The drone stands on four sprung legs; you have the fixed outer member, 1,200 a year. Datum: where the leg's axis crosses the arm's, z up.

At the top it passes a 12.1 mm hole in the arm and stops under the motor housing's roof at z 15.5. The housing surrounds it down to z −19. A 2.2 mm screw from the housing enters at z −15.8, level, 135° round from the arm's outward direction.

Inside come a spring seat, from above, and a plunger, from below, both 9.7 mm across. The plunger's rubber ring has a 1.6 mm cord in a groove 7.2 mm across, and wants about 12% squeeze. Two 2 mm spring pins cross the leg, square to the arm: at z −33 for the seat and z −94 for the plunger.

The foot's shoulder rests at z −147 and must meet the leg after rising 14 mm. A hard landing then brings 150 N up and, if the foot skids, 75 N sideways, with the floor at z −141.

The neighbours ask for 12 mm outside and a 10 mm bore: the ring's 1.6 mm cord then sits in 1.4 mm. That is stock tube with a 1 mm wall, in aluminium 6061-T6.

It runs from z 15.5 to −133, where the foot's shoulder arrives after 14 mm, so it is sawn to 148.5 mm.

The upward 150 N is light, about 5 MPa. The skid decides. At the housing's screw 75 N acts 125 mm away, and on the section left by its hole that gives about 130 MPa, well under the alloy's yield.

The two pin holes are 2.0 mm through both walls, so the spring pins grip in the tube. The housing's screw gets 2.4 mm through one wall only. All are drilled in a jig that locates the upper end.

The top has a 0.5 mm chamfer outside, to enter arm and housing. The bottom has one inside, to let the rubber ring in uncut. On its way up the ring also crosses the pin hole at z −94, so that hole's edges in the bore are deburred.

CAD program (CadQuery, mm):

```python
"""Leg. Its lead-ins: outside at the top for arm and pod, inside at the bottom for the friction ring."""

import math
import cadquery as cq

LEAD_IN = 0.5
POD_TOP = 18
POD_ROOF_T = 2.5
POD_ROOF = POD_TOP - POD_ROOF_T
LEG_SCREW_Z = -15.8
LEG_SCREW_TURN = -45
SMALL_CLEAR = 2.4
LEG_D, LEG_WALL, LEG_TOP, LEG_END = 12, 1, POD_ROOF, -133
LEG_PIN_D = 2
LEG_PIN_Z = -94
PLUNGER_TOP = -77
SPRING_FITTED = 38
SEAT_Z = PLUNGER_TOP + SPRING_FITTED
SEAT_H = 12
SEAT_PIN_Z = SEAT_Z + SEAT_H / 2


def polar(r, angle):
    return r * math.cos(math.radians(angle)), r * math.sin(math.radians(angle))


def turned(*profile):
    """A solid about z through points (diameter, z)."""
    return (
        cq.Workplane("XZ")
        .polyline([(d / 2, z) for d, z in profile])
        .close()
        .revolve(360, (0, 0, 0), (0, 1, 0))
    )


def leg_holes():
    """For the pod's screw, and the pins of spring seat and plunger."""
    screw_plane = cq.Plane(origin=(0, 0, LEG_SCREW_Z), xDir=(0, 0, 1), normal=(*polar(-1, LEG_SCREW_TURN), 0))
    screw = cq.Workplane(screw_plane).circle(SMALL_CLEAR / 2).extrude(LEG_D)
    pins = (
        cq.Workplane("XZ")
        .pushPoints([(0, SEAT_PIN_Z), (0, LEG_PIN_Z)])
        .circle(LEG_PIN_D / 2)
        .extrude(LEG_D, both=True)
    )
    return screw, pins


bore = LEG_D - 2 * LEG_WALL
part = turned((bore, LEG_END + LEAD_IN), (bore + 2 * LEAD_IN, LEG_END), (LEG_D, LEG_END), (LEG_D, LEG_TOP - LEAD_IN), (LEG_D - 2 * LEAD_IN, LEG_TOP), (bore, LEG_TOP))
for hole in leg_holes():
    part = part.cut(hole)

result = part
```
